Six leads and hoses, 12.8 mm across as a bundle, run through a thin steel tube in a robot's forearm and twist by ±170° as it rolls. They must not rub on the tube's sharp ends. Make an end piece that protects them.

From the tube's end face: outside diameter 18.8 mm, bore 17. A groove, 18.0 in diameter, runs from 3.8 to 5.1 mm behind the face. Only 5.5 mm of tube stands free, and screw heads begin 17 mm from the axis. In front there is room for 5 mm.

The tube is already in place when this piece goes on, so it must be fitted by hand from the front. It then has to stay on at 90 °C beside a motor. The leads press on it with a few newtons. Each robot has two ends to cover: 400 pieces a year.

The piece has to be smooth for the leads and springy enough to snap into the groove. Acetal does both; it is turned from rod and slit on the mill.

- **Mouth:** a lip 3 mm long in front of the tube. Its bore starts at the tube's 17 mm and opens in two cones to 21, so the leads bend over plastic.
- **Grip:** a 0.8 mm skirt reaches 5 mm back over the tube. Eight 2 mm slits part it into fingers, each with a barb 0.35 deep and 1.1 long for the 1.3 mm groove.
- **Snapping on:** a finger about 4 mm long bends by 0.35. It is curved across its width, so its inner corners lie 0.65 from the neutral line, and the strain there is 3 × 0.65 × 0.35 / 4² = 4.3%. Acetal stands about 6% once.
- **Heat:** at 90 °C the ring grows by no more than 0.1 mm a side, so the barbs still catch by 0.25.

The lip is 23.8 mm across, well inside the screw heads.

The model, in FreeCAD:

```python
"""J4 mouth ring."""

import FreeCAD as App
import Part
from FreeCAD import Vector

LEAD_IN = 0.5
MOUTH_GRIP, MOUTH_LIP, MOUTH_PLAY, MOUTH_SKIRT, MOUTH_SLITS = 5, 3, 0.05, 0.8, (8, 2)  # slits: count and width
MOUTH_BARB, TUBE_GROOVE = (0.35, 1.1), (0.4, 1.3)  # depth and length

bore = 19
tube_wall = 0.5
tube_collar = TUBE_GROOVE[0]  # a wall that is too thin for the mouth rings' grooves is so much thicker at both ends
tube_d = bore - 1
tube_bore = tube_d - 2 * tube_wall
tube_end_d = tube_d + 2 * tube_collar


def profile(*corners):
    """The half section of a round piece in the XZ plane, from corners (diameter, z). A third number chamfers a corner."""
    points, out = [Vector(corner[0] / 2, 0, corner[1]) for corner in corners], []
    for k, corner in enumerate(corners):
        if len(corner) == 3:
            for other in (points[k - 1], points[(k + 1) % len(points)]):
                out.append(points[k] + (other - points[k]).normalize() * corner[2])
        else:
            out.append(points[k])
    return out


def turn(points):
    """Revolves a half section about z."""
    face = Part.Face(Part.makePolygon(points + [points[0]]))
    return face.revolve(Vector(0, 0, 0), Vector(0, 0, 1), 360)


def mouth_ring_profile():
    barb, skirt = tube_end_d - 2 * MOUTH_BARB[0], tube_end_d + MOUTH_PLAY + 2 * MOUTH_SKIRT
    outside = tube_end_d + 5
    return profile((barb, 0.7 - MOUTH_GRIP), (tube_end_d, -MOUTH_GRIP), (skirt, -MOUTH_GRIP), (skirt, 0), (outside, 0, 0.3),
                   (outside, MOUTH_LIP, LEAD_IN), (tube_bore + 4, MOUTH_LIP), (tube_bore + 1.2, MOUTH_LIP - 1),
                   (tube_bore, 0.5), (tube_bore, 0), (barb, 0))


def mouth_undercut():
    """Behind the barb."""
    z0 = MOUTH_BARB[1] - MOUTH_GRIP
    return Part.makeCylinder((tube_end_d + MOUTH_PLAY) / 2, -z0, Vector(0, 0, z0))


def mouth_slits():
    count, width = MOUTH_SLITS
    slit = Part.makeBox(4, width, MOUTH_GRIP, Vector(tube_end_d / 2 - 2, -width / 2, -MOUTH_GRIP))
    return [slit.rotated(Vector(0, 0, 0), Vector(0, 0, 1), 360 * k / count) for k in range(count)]


ring = turn(mouth_ring_profile())
ring = ring.cut(mouth_undercut())
for slit in mouth_slits():
    ring = ring.cut(slit)

result = ring.removeSplitter()
Part.show(result)
```
